- Rear housing of a servomotor: holds the holding brake and rear bearing, carries the encoder and its cover. 30 000 a year.
- Datum: joint face, z rearward; angles about the axis.
- Front: 75 H7 bore; M3 threads on an 83.5 circle at 60° + 90°; 2 mm dowel at (37.7, 15.5).
- Brake: 70 diameter, back at z 25.8; three M3 on a 62 circle from 90°; dowel at radius 31, 105°.
- Bearing 15 × 35 × 11 from z 25.8, clamped by a 51.5 ring with three M3 on a 44 circle from 0°.
- Encoder: face at z 39.1, centred in a 63.65 recess; three M3 on a 58 circle from 30°; dowel at radius 29, 0°.
- Cover: face at z 37.6, M3 on the 83.5 circle at 30° + 90°.
- O-rings 72 × 1.5 at both joints; IP67.
- Loads: 160 N radial, 237 N axial, 4.9 N m.
- Inside an 80 mm square; M6 heads on a 90 circle pass its corners.

Many faces must share one axis, and the number justifies a die, so this is an A380 die casting turned from both ends. It parts in two halves: the outside has 0.75° of draft, and the rear room is cored between ribs.

A 5.5 mm spigot of 74.96 mm enters the bore. Its groove floor is 72.7 mm, which leaves the 1.5 mm cord 1.15 mm, a 23 % squeeze. The cover's groove is 1.15 mm deep for the same squeeze.

The rear wall is 3.5 mm thick, and the boss leaves about as much round the bearing. The seat ends at z 36.6, so the bearing stands 0.2 mm proud and the ring clamps it, not the housing. A stand 63.5 mm across and 1.5 mm high centres the encoder.

Eight lobes take the outer screws; 5 mm cores, 29 mm deep, keep them from being thick lumps. Between the lobes the corners fall back to a radius of 39.6 mm for the M6 heads.

The model, in build123d:

```python
"""Brake housing. Origin on the joint face."""

from math import cos, hypot, radians, sin, tan
from build123d import *

frame = 80
lobe, lobe_r, root_r, relief_r = 24.5, 3.3, 4, 39.6
joint_at = 87.7
rear_at = 125.3
screw_pcd, housing_screw_angle, cover_screw_angle = 83.5, 60, 30
m3_drill = 2.5
m3_clear = 3.4
lead_in = 0.5
dowel_d, dowel_l, dowel_drill, dowel_clear = 2, 8, 1.85, 2.1
joint_dowel, joint_dowel_in, brake_dowel_angle, encoder_dowel_in = (37.7, 15.5), 5, 105, 6.2
bore_d = 75
rib_t = 2.6
rib_draft = 2
rear_bearing = (15, 35, 11)  # 6202
spigot_h, spigot_play, shell_draft, room_d = 5.5, 0.04, 0.75, 70.2
spigot_groove_d, spigot_groove_w, spigot_groove_off = 72.7, 2, 1.4  # the stator housing's bore squeezes this O-ring by 23 %
wall_at, wall_t = 113.5, 3.5
rear_boss_r, rear_room_r = 21, 35
stand_d, stand_h = 63.5, 1.5
encoder_at = rear_at + stand_h
cover_groove_r, cover_groove_w, cover_groove_depth = 36.9, 2.4, 1.15
bearing_proud = 0.2
retainer_pcd = 44
retainer_room_d = 52
post_pcd, post_d, post_angle, dowel_post_d = 58, 6.4, 30, 5
lobe_core_d, lobe_core_l, lobe_core_draft = 5, 29, 1.2
short_thread, short_hole = 7.5, 9
brake_screw_pcd = 62
brake_screw_angle = 90
BASE = (Align.CENTER, Align.CENTER, Align.MIN)
TOP = (Align.CENTER, Align.CENTER, Align.MAX)
OUTWARD = (Align.MIN, Align.CENTER)


def slope(angle):
    return tan(radians(angle))


def polar(r, angle):
    return r * cos(radians(angle)), r * sin(radians(angle))


def ring_of(pcd, count, start):
    return [polar(pcd / 2, start + k * 360 / count) for k in range(count)]


def outline(points, plane=Plane.XY):
    """A closed sketch through (x, y) or (x, y, corner radius)."""
    with BuildSketch(plane) as sketch:
        Polygon(*[p[:2] for p in points], align=None)
        for radius in {p[2] for p in points if len(p) > 2}:
            spots = [Vector(p[:2]) for p in points if p[2:] == (radius,)]
            fillet([v for v in sketch.vertices() if any((Vector(v) - s).length < 1e-4 for s in spots)], radius)
    return sketch.sketch


def section(points):
    """A half section through (radius, z), to revolve about z."""
    return outline(points, Plane.XZ)


def body_outline(side, corner, relief, z=0):
    """Four flats between rounded lobes, and four reliefs for the mounting bolts."""
    with BuildSketch(Plane.XY.offset(z)) as sketch:
        Circle(relief)
        Rectangle(frame - 2, frame - 2, mode=Mode.INTERSECT)
        Rectangle(frame, 2 * side)
        Rectangle(2 * side, frame)
        roots = [v for v in sketch.vertices() if abs(hypot(v.X, v.Y) - relief) < 0.01]
        fillet(roots, root_r)
        fillet([v for v in sketch.vertices() if abs(hypot(v.X, v.Y) - hypot(frame / 2, side)) < 0.01], corner)
    return sketch.sketch


def tapped_hole(d, length, drill, depth):
    """A blind thread and its drilled hole, down from the current locations."""
    Cylinder(d / 2, length, align=TOP, mode=Mode.SUBTRACT)
    Cylinder(drill / 2, depth, align=TOP, mode=Mode.SUBTRACT)


def dowel_hole(length):
    """A reamed seat and its drilled hole, down from the current locations."""
    Cylinder(dowel_d / 2, length, align=TOP, mode=Mode.SUBTRACT)
    Cylinder(dowel_drill / 2, length + 1, align=TOP, mode=Mode.SUBTRACT)


shell_l, wall_z, encoder_z = rear_at - joint_at, wall_at - joint_at, encoder_at - joint_at
retainer_z = wall_z + rear_bearing[2] - bearing_proud
brake_dowel, encoder_dowel = polar(brake_screw_pcd / 2, brake_dowel_angle), (post_pcd / 2, 0)
joint_dowel_room = dowel_l - joint_dowel_in + 1


def rear_pocket(rise=0):
    """The cored room behind the rear wall, between three ribs with a post each, the retainer's bosses and the dowel's post."""
    floor, top, lean = wall_z + wall_t, encoder_z + rise, slope(rib_draft)
    with BuildPart() as pocket:
        revolve(section([(rear_boss_r + (encoder_z - floor) * lean, floor, 1), (rear_room_r - (encoder_z - floor) * lean, floor, 0.8),
                         (rear_room_r + rise * lean, top), (rear_boss_r - rise * lean, top)]), Axis.Z)
        with BuildSketch(Plane.XY.offset(floor - 1)):
            with PolarLocations(rear_boss_r - 3, 3, post_angle):
                Rectangle(post_pcd / 2 - rear_boss_r + 3, rib_t + 0.8, align=OUTWARD)
            with PolarLocations(post_pcd / 2, 3, post_angle):
                Circle(post_d / 2 + 0.4)
            with PolarLocations(retainer_pcd / 2, 3):
                Circle(post_d / 2 + 0.4)
            SlotCenterPoint(((retainer_pcd + post_pcd) / 4, 0), encoder_dowel, dowel_post_d + 0.8)
        extrude(amount=top - floor + 2, taper=rib_draft, mode=Mode.SUBTRACT)
    return pocket.part


def lobe_cores(rise=0):
    """Tapered cored holes that lighten the eight lobes."""
    with BuildPart() as cores:
        with Locations((0, 0, -rise)), Locations(*ring_of(screw_pcd, 4, housing_screw_angle), *ring_of(screw_pcd, 4, cover_screw_angle)):
            Cone(lobe_core_d / 2 + rise * slope(lobe_core_draft), lobe_core_d / 2 - lobe_core_l * slope(lobe_core_draft), lobe_core_l + rise, align=BASE)
    return cores.part


def spigot_profile():
    """The spigot's outside from its nose to the joint face, with the O-ring's groove."""
    r, bottom, c = (bore_d - spigot_play) / 2, spigot_groove_d / 2, lead_in
    front, rear = -spigot_groove_off - spigot_groove_w, -spigot_groove_off
    return [(r - c, -spigot_h), (r, c - spigot_h), (r, front), (bottom, front), (bottom, rear), (r, rear), (r, 0)]


room, seat, c = room_d / 2, rear_bearing[1] / 2, lead_in
with BuildPart() as housing:
    extrude(body_outline(lobe, lobe_r, relief_r), shell_l, taper=shell_draft)
    revolve(section([(0, -spigot_h), *spigot_profile(), (0, 0)]), Axis.Z)
    # A raised stand that centres the encoder, and the groove of the cover's O-ring
    with BuildSketch(Plane.XY.offset(shell_l)):
        Circle(stand_d / 2)
    extrude(amount=stand_h)
    with BuildSketch(Plane.XY.offset(shell_l)):
        Circle(cover_groove_r + cover_groove_w / 2)
        Circle(cover_groove_r - cover_groove_w / 2, mode=Mode.SUBTRACT)
    extrude(amount=-cover_groove_depth, mode=Mode.SUBTRACT)
    # The brake's room, the rear bearing's seat and the retainer's room
    revolve(section([
        (0, -spigot_h), (room + c, -spigot_h), (room, c - spigot_h), (room, wall_z), (seat, wall_z), (seat, retainer_z - c), (seat + c, retainer_z),
        (retainer_room_d / 2, retainer_z), (retainer_room_d / 2, encoder_z), (0, encoder_z)]), Axis.Z, mode=Mode.SUBTRACT)
    add(rear_pocket(), mode=Mode.SUBTRACT)
    add(lobe_cores(), mode=Mode.SUBTRACT)
    with Locations(*ring_of(screw_pcd, 4, housing_screw_angle)):
        Cylinder(m3_clear / 2, shell_l, align=BASE, mode=Mode.SUBTRACT)
    with Locations(joint_dowel):
        Cylinder(dowel_clear / 2, joint_dowel_room, align=BASE, mode=Mode.SUBTRACT)
    with Locations((0, 0, wall_z)):
        with Locations(*ring_of(brake_screw_pcd, 3, brake_screw_angle)):
            Cylinder(m3_clear / 2, wall_t, align=BASE, mode=Mode.SUBTRACT)
        with Locations(brake_dowel):
            Cylinder(dowel_d / 2, wall_t, align=BASE, mode=Mode.SUBTRACT)
    for z, spots in ((shell_l, ring_of(screw_pcd, 4, cover_screw_angle)), (encoder_z, ring_of(post_pcd, 3, post_angle)), (retainer_z, ring_of(retainer_pcd, 3, 0))):
        with Locations((0, 0, z)), Locations(*spots):
            tapped_hole(3, short_thread, m3_drill, short_hole)
    with Locations((*encoder_dowel, encoder_z)):
        dowel_hole(encoder_dowel_in)

result = housing.part
```
